The squeegee of a self-driving floor scrubber is its widest part and brushes along walls and racking. A roller at each end has to take the contact.

- It turns on an upright shoulder screw, 10 mm across and 40 mm long, that stands on the flat top of the squeegee bar. The screw's head is 16 mm across.
- The squeegee's outermost corner lies 29.5 mm outboard of the screw's axis and 16.2 mm behind it, below the bar's top. The roller must reach past it, also in turns, where the squeegee swings up to 30° either way.
- Load: the machine's full push against a wall, 840 N.
- It mustn't mark painted walls, and must run without grease in water, detergent and grit.
- 600 a year, with no budget for a mould.

To touch the wall first on a straight run, the roller needs a radius above 29.5 mm. At 64 mm across, its rim would stand 2.5 mm beyond the squeegee's corner there.

In turns that is too small. The corner lies √(29.5² + 16.2²) = 33.7 mm from the screw's axis, so when its end of the squeegee swings more than about 11° forward, the corner would stand out past that rim, by up to 1.7 mm, and scrape the wall. So I make the roller 70 mm across, which keeps the rim at least 1.3 mm beyond the corner at any swing, and 5.5 mm on a straight run.

White acetal runs dry on a steel screw, hardly swells in water and leaves no black marks. At 840 N the bore sees 840 / (10 × 39.6), about 2 MPa, so it needs no bush. The bore is 10.3 mm, loose enough to let grit through. The length of 39.6 mm leaves 0.4 mm of end play under the screw's head.

The rim is 31 mm high with its edges rounded to 3 mm, so that it rides over joints in the racking. It starts 9 mm up, on a 22 mm hub that stands on the bar.

Everything is round about one axis, so it is turned from 75 mm bar without a mould.

CAD program (CadQuery, mm):

```python
"""Guide roller."""

import cadquery as cq

END_PLAY = 0.2

# The rim reaches past the squeegee's corner, 33.7 from the axis, at any swing
rim = (
    cq.Workplane("XY", origin=(0, 0, 9))
    .circle(70 / 2)
    .extrude(40 - END_PLAY - 9)
    .edges("%CIRCLE")
    .fillet(3)
)

hub = cq.Workplane("XY", origin=(0, 0, END_PLAY)).circle(22 / 2).extrude(9 - END_PLAY)

result = rim.union(hub).faces(">Z").workplane().hole(10.3)
```
